This plate hangs under an instrument's deck and carries a turntable's spindle and motor. Datum is the spindle axis on the plate's upper face; x is right, y back. Four M4 standoffs meet it at (-120, -48), (120, -48), (-95, 97) and (140, 85). The spindle's 56 mm flange takes three M4 screws at radius 23, at 30, 150 and 270 degrees. The motor axis lies 274.4 mm out at 60 degrees; its bracket needs M4 threads 17 mm either way along that line and 43 mm across it. A sensor needs M3 threads at (-80, 0) and (-88, 0). Drops fall at (0, 148) and need 20 mm all round. A guard's edge stands 4 mm below the datum face; walls are at x ±208 and y 319. The turntable is pressed with 34 N at (0, 148). Spray comes from below. 200 a year.

The press tilts the spindle with 34 N x 0.148 m = 5 N m. The guard leaves 4 mm of height, so I choose 3 mm and keep 1 mm clear. Over the width of the spindle flange that gives 5,000 / (56 x 3² / 6) = 60 N/mm², well below the yield of stainless 304. That steel also stands the spray without paint, which would chip round the threads.

The outline is laser cut and flat. A broad front part joins the four standoffs, and an arm about 145 mm wide runs back on the right to the motor. Between them the edge steps back and leaves the falling drops more than 30 mm of room.

Screws for standoffs and spindle pass 4.5 mm holes. Bracket and sensor screw straight into threads in the plate, so no nuts hang below it. Three 30 mm holes complete it.

The part in build123d (millimetres):

```python
"""Drive plate. Its underside lies at z = 0, and the brief's datum, the upper face, at z = 3."""

from math import acos, cos, radians, sin, tan
from build123d import *

PLATE = 3.0
CLEAR = {3: 3.4, 4: 4.5, 5: 5.5, 6: 6.6, 10: 11.0}  # clearance holes, ISO 273
MOTOR_R, MOTOR_ANGLE = 274.4, 60
SPINDLE_SCREW_R = 23
MAGNET_ANGLE = 180
HOME_SCREW_R = (80, 88)
BRACKET_SLOT = (17, 43)
DRIVE_POSTS = [(-120, -48), (120, -48), (-95, 97), (140, 85)]
DRIVE_OUTLINE = [(-135, -62, 8), (135, -62, 8), (160, 70, 20), (203, 205, 8), (203, 240, 8), (108, 298, 8), (58, 215, 8), (30, 112, 20), (-125, 112, 8)]
CUT = Mode.SUBTRACT
UP = (0, 0, 1)
RIGHT = (1, 0, 0)
AFT = (0, 1, 0)


def polar(r, angle):
    return r * cos(radians(angle)), r * sin(radians(angle))


def circle_of(r, count, start=0):
    return [polar(r, start + 360 * k / count) for k in range(count)]


def at_motor(along, across):
    """A place measured from the motor's axis, along the belt and across it."""
    x, y = polar(MOTOR_R + along, MOTOR_ANGLE)
    u, v = polar(across, MOTOR_ANGLE + 90)
    return x + u, y + v


def across(axis, at):
    """The sketch plane square to an axis: x shows (y, z), y shows (x, z), z shows (x, y)."""
    return {"x": Plane.YZ.offset(at), "y": Plane.XZ.offset(-at), "z": Plane.XY.offset(at)}[axis]


def outline(points):
    """A face through corners (u, v), or (u, v, radius) where they are rounded."""
    corners, spans = [Vector(p[0], p[1]) for p in points], []
    for k, (point, corner) in enumerate(zip(points, corners)):
        back, on = (corners[k - 1] - corner).normalized(), (corners[(k + 1) % len(points)] - corner).normalized()
        radius, half = point[2] if len(point) > 2 else 0, acos(max(-1, back.dot(on))) / 2
        reach = radius / tan(half)
        crown = corner + (back + on).normalized() * (radius / sin(half) - radius) if radius else None
        spans.append((corner + back * reach, crown, corner + on * reach))
    edges = []
    for (start, crown, end), following in zip(spans, spans[1:] + spans[:1]):
        if crown is not None:
            edges.append(Edge.make_three_point_arc(start, crown, end))
        if (following[0] - end).length > 1e-6:
            edges.append(Edge.make_line(end, following[0]))
    face = Face(Wire(edges))
    return face if face.normal_at().Z > 0 else -face


def prism(face, axis, start, end, mode=Mode.ADD):
    extrude(across(axis, start) * face, amount=end - start, dir={"x": RIGHT, "y": AFT, "z": UP}[axis], mode=mode)


def pins(d, points, axis, start, end, mode=Mode.ADD):
    with Locations(across(axis, (start + end) / 2)):
        with Locations(*points):
            Cylinder(d / 2, abs(end - start), mode=mode)


def holes(d, points, axis, start, end):
    pins(d, points, axis, start, end, CUT)


BRACKET_HOLES = [at_motor(a * BRACKET_SLOT[0], b * BRACKET_SLOT[1]) for a in (-1, 1) for b in (-1, 1)]
SPINDLE_SCREWS = circle_of(SPINDLE_SCREW_R, 3, 30)
HOME_SCREWS = [polar(r, MAGNET_ANGLE) for r in HOME_SCREW_R]

through = ("z", 0, PLATE)
with BuildPart() as plate:
    prism(outline(DRIVE_OUTLINE), *through)
    holes(CLEAR[4], SPINDLE_SCREWS + DRIVE_POSTS, *through)
    holes(4, BRACKET_HOLES, *through)
    holes(3, HOME_SCREWS, *through)
    holes(30, [at_motor(0, 0), (-95, 25), (100, 10)], *through)

result = plate.part
```
